Vacuum for a carton lifter passes through hollow steel tubes and, between them, through flexible hose. This part connects a hose to a tube's wall.

It has to:
- sit in a 22 mm hole in a flat steel wall, 3 mm thick in one place and 4 mm in the other, and be welded there airtight;
- take a hose of 22 mm bore and 28 mm outside, held by a worm-drive clip with a 9 mm band;
- give the hose a definite stop, clear of the weld;
- pass air through at least 18 mm of bore, at up to 60 kPa below atmosphere;
- hold while the hose flexes at every swing of the jib.

Each machine has two, so 48 are made a year. The part is painted with the tube it is welded to.

Everything here is round, and the weld rules out plastic, so I turn it from S235 bar in one piece, 38 mm long.

A spigot 21.8 across and 4 long centres it in the 22 mm hole. It ends flush in the 4 mm wall and stands 1 mm through the 3 mm one, so one part serves both. Next comes a collar 28 across and 5 thick. It sits on the wall, gives the weld an edge to run round, and stops the hose 5 mm away from the wall. It is as wide as the hose, so the end is fully backed.

The hose pushes over a 22 mm stem for 29 mm, three times the clip's band. The last 3 mm taper to 20.6 for starting it. The bore is 19, above the 18 required, and leaves 1.5 mm of wall under the clip.

The part in build123d (millimetres):

```python
"""Hose nipple."""

from build123d import *

def outline(corners):
    """A sketch through corners (x, y) or (x, y, radius)."""
    with BuildSketch(mode=Mode.PRIVATE) as sketch:
        with BuildLine():
            Polyline([c[:2] for c in corners], close=True)
        make_face()
        for x, y, radius in (c for c in corners if len(c) > 2):
            fillet(sketch.vertices().sort_by_distance((x, y, 0))[0], radius)
    face = sketch.sketch.face()
    return face if face.normal_at().Z > 0 else -face


NIPPLE_BORE = 19
NIPPLE = [(NIPPLE_BORE / 2, 0), (10.9, 0), (10.9, 4), (14, 4), (14, 9), (11, 9), (11, 35), (10.3, 38), (NIPPLE_BORE / 2, 38)]
profile = NIPPLE
cuts = ()
adds = ()

with BuildPart() as part:
    with BuildSketch(Plane.XZ):
        add(outline(profile))
    revolve(axis=Axis.Z)
    if adds:
        add(list(adds))
    if cuts:
        add(list(cuts), mode=Mode.SUBTRACT)

result = part.part
```
